Two motor controllers hang on a removable aluminium cover in the underside of a drone's wing. The cover needs a seat around its opening, inside the skin.

All sizes are centred on the cover, chordwise by spanwise.

- Cover: 84 × 146 mm, 1.2 mm thick, with 3.2 mm holes at ±37.8 and ±48 mm. It should lie flush.
- Skin: ASA, 1.4 mm, slightly curved, with an opening of 85.2 × 147.2 mm.
- Controllers on the cover: together 63 × 76 mm and 14 mm high. Plugs and leads need another 25 mm beyond each spanwise end.
- Ribs leave 159 mm spanwise.
- Cover and controllers weigh about 0.2 kg, 7 N at 3.5 g. The cover comes off at services.
- Sun, rain and warm electronics; 400 a year.

With the skin only 1.4 mm thick, the cover can't be screwed to it, so the seat must bring its own depth for threads. I print the frame in ASA, which bonds to the ASA skin and stands sun. At 400 a year a mould isn't worth its tool.

The ring is 96 × 158 mm outside and 2.4 mm thick. It overlaps the skin by 5.4 mm all round for glue and fits between the ribs. Its underside rests on the skin's inner face, so the 1.2 mm cover sinks into the 1.4 mm skin. But the ring is flat and the skin is curved: the joint between them opens from 0.1 to about 0.8 mm, so it is glued with thickened epoxy, and the cover lies 0.4 to 1 mm deep, not flush as asked. It must go on a gasket that is 0.7 mm thick when screwed down: the cover's edge then lies between 0.3 mm proud and 0.3 mm deep, and a flat cover comes no closer in a curved skin.

The opening is 70 × 132 mm: the cover rests on a 7 mm ledge, and 28 mm stay free beyond each end of the controllers. Four bosses, 7.2 mm across, rise to 9 mm and have 2.3 mm holes for 2.9 mm self-tapping screws. Printed flat side down, nothing overhangs.

The part in FreeCAD (millimetres):

```python
"""Controller frame."""

import FreeCAD as App
import Part
from FreeCAD import Vector

SIDES = (1, -1)  # either side of the cover's centre
COVER_LEDGE = 7
COVER_SCREW = 4.2
FRAME_LAP = 6
FRAME_T, FRAME_H, FRAME_BOSS, FRAME_CORNER = 2.4, 9, 3.6, 8
ESC_COVER = (84, 146)
ESC_SCREW_PITCH = 96


def corners(size):
    return [(a * size[0] / 2, b * size[1] / 2) for a in SIDES for b in SIDES]


def inset(size, by):
    return size[0] - 2 * by, size[1] - 2 * by


def rounded_plate(width, length, radius):
    plate = Part.makeBox(width, length, FRAME_T, Vector(-width / 2, -length / 2, 0))
    uprights = [e for e in plate.Edges if abs(e.Vertexes[0].Z - e.Vertexes[1].Z) > 0.1]
    return plate.makeFillet(radius, uprights)


ESC_SCREWS = corners((ESC_COVER[0] - 2 * COVER_SCREW, ESC_SCREW_PITCH))
size = ESC_COVER
screws = ESC_SCREWS

frame = rounded_plate(*inset(size, -FRAME_LAP), FRAME_CORNER)
frame = frame.cut(rounded_plate(*inset(size, COVER_LEDGE), 3))

bosses = [Part.makeCylinder(FRAME_BOSS, FRAME_H, Vector(u, v, 0)) for u, v in screws]
frame = frame.multiFuse(bosses).removeSplitter()

holes = [Part.makeCylinder(1.15, FRAME_H + 2, Vector(u, v, -1)) for u, v in screws]
frame = frame.cut(holes)

result = frame
Part.show(result)
```
